- Root of a robot arm, between two servos whose horns face each other 25 mm apart.
- Datum: horn axis; z = 0 on this side's horn face; the arm leaves along +y.
- Horn: 8 mm boss, 2 mm high; eight M2 threads on a 16 mm circle, 2 mm deep.
- Far horn: carries a 2.5 mm cheek, whose inner face is at z = 22.5. It has sliding holes for 2.5 mm dowels at (−8.5, 13) and (−1, 13), which must clock the two servos.
- Arm bar: 20 × 20 mm, starts at y = 19, with M5 nuts in its slots at y = 31 and 46.
- A 4.7 mm cable with plugs 9.5 × 3.8 mm enters from −y and leaves in the bar's +x slot. Once the plugs are through, a split plastic bush snaps into the 11 mm entry hole and keeps the cable off its edge.
- Load: 4.1 N m from this horn, 8.2 N m into the bar.
- Two per lamp, 40 a year.

Eight M2 screws on an 8 mm radius share 4.1 N m at about 64 N each. That has to be held by clamping, which thin plastic would lose as it creeps, so the block is milled from 6061.

The web under the screw heads is 2.1 mm thick, and M2 × 4 screws enter 1.9 mm. An 8.05 mm bore centres the block on the horn. It is 22.3 mm high and leaves 0.2 mm to the cheek, so the bar is clamped, not the block.

The socket is 20.3 mm wide and grips 35 mm of bar. A rib stops the bar at y = 19 and holds both dowels. Beside the rib the block is open, and the +x wall is cut down to 9.9 mm, so the cable can pass into the bar's slot. The 11 mm hole in the nose lets the plugs through.

The model, in FreeCAD:

```python
"""Root block. A rib between the horn's well and the bar's socket stops the bar, and holds the two dowels for the cheek; the loom passes beside it."""

import math
import FreeCAD as App
import Part
from FreeCAD import Vector

CLEAR = {2: 2.4, 2.5: 2.9, 3: 3.4, 4: 4.5, 5: 5.5}
PIN_GRIP, PIN_PLAY, PIN_STOCK = 0.02, 0.05, 0.2  # ISO 2338 dowels: holes reamed under size to press, over size to slide; what the drill leaves to ream
SLIP = 0.2  # gap between block and cheek
PLAY = 0.3  # of the bar in its socket
LEAD_IN = 0.5
HORN_PCD = 16
HORN_BOSS_D = 8
PILOT_D = HORN_BOSS_D + PIN_PLAY  # reamed for the horn's boss
BAR = 20
SLOT_OPEN = 5.2
BAR_START = 19
CHEEK = 2.5
BAR_SCREW_PITCH = 15
ROOT_W = BAR + 2 * CHEEK
ROOT_L, ROOT_BEVEL = 54, 1.5
ROOT_H, ROOT_INSIDE = ROOT_W - CHEEK - SLIP, BAR + PLAY
ROOT_SCREWS = (31, 31 + BAR_SCREW_PITCH)
ROOT_LOW_WALL = (ROOT_W - SLOT_OPEN) / 2  # leaves the bar's slot open for the lead
ROOT_WEB = 2.1  # under the heads of the horn screws
ROOT_RIB_X, ROOT_RELIEF_R = 2, 3.3
ROOT_PIN_D = 2.5
ROOT_PIN_DEPTH = 5.5
ROOT_PINS = [(-8.5, 13), (-1, 13)]
CABLE_HOLE_D = 11


def ring(radius, angles):
    return [(radius * math.cos(math.radians(a)), radius * math.sin(math.radians(a))) for a in angles]


HORN_HOLES = ring(HORN_PCD / 2, range(0, 360, 45))


def root_half(height):
    """One side of a root block: its outer face lies on z = 0 against the horn, and the bar leaves along +y."""
    r = ROOT_W / 2
    end = Part.Arc(Vector(-r, 0, 0), Vector(0, -r, 0), Vector(r, 0, 0)).toShape()
    sides = Part.makePolygon([Vector(r, 0, 0), Vector(r, ROOT_L, 0), Vector(-r, ROOT_L, 0), Vector(-r, 0, 0)])
    half = Part.Face(Part.Wire([end] + sides.Edges)).extrude(Vector(0, 0, height))
    half = half.makeChamfer(ROOT_BEVEL, [e for e in half.Edges if abs(e.CenterOfMass.z) < 1e-4])
    holes = [Part.makeCylinder(PILOT_D / 2, CHEEK)]
    holes += [Part.makeCylinder(CLEAR[2] / 2, CHEEK, Vector(x, y, 0)) for x, y in HORN_HOLES]
    holes += [Part.makeCylinder(CLEAR[5] / 2, CHEEK, Vector(0, y, 0)) for y in ROOT_SCREWS]
    return half.cut(holes)


half, wall = root_half(ROOT_H), ROOT_INSIDE / 2
block = half.cut(Part.makeCylinder(wall, ROOT_H, Vector(0, 0, ROOT_WEB)))

socket = Part.makePolygon([Vector(x, y, CHEEK) for x, y in [
    (2 * ROOT_RELIEF_R - wall, BAR_START), (ROOT_RIB_X, BAR_START), (ROOT_RIB_X, 0), (wall, 0), (wall, ROOT_L - LEAD_IN),
    (wall + LEAD_IN, ROOT_L), (-wall - LEAD_IN, ROOT_L), (-wall, ROOT_L - LEAD_IN), (-wall, BAR_START)]])
relief = Part.Arc(  # the cutter's corner clears the bar's
    Vector(-wall, BAR_START, CHEEK),
    Vector(ROOT_RELIEF_R - wall, BAR_START - ROOT_RELIEF_R, CHEEK),
    Vector(2 * ROOT_RELIEF_R - wall, BAR_START, CHEEK)).toShape()
block = block.cut(Part.Face(Part.Wire(socket.Edges + [relief])).extrude(Vector(0, 0, ROOT_H)))

block = block.cut(Part.makeBox(ROOT_W, ROOT_L, ROOT_H, Vector(ROOT_RIB_X, 0, ROOT_LOW_WALL)))

for x, y in ROOT_PINS:
    top, down = Vector(x, y, ROOT_H), Vector(0, 0, -1)
    block = block.cut(Part.makeCylinder((ROOT_PIN_D - PIN_GRIP) / 2, ROOT_PIN_DEPTH, top, down))
    block = block.cut(Part.makeCylinder((ROOT_PIN_D - PIN_STOCK) / 2, ROOT_PIN_DEPTH + 1, top, down))

block = block.cut(Part.makeCylinder(CABLE_HOLE_D / 2, ROOT_W, Vector(0, 0, ROOT_W / 2), Vector(0, -1, 0)))

result = block.removeSplitter()
Part.show(result)
```
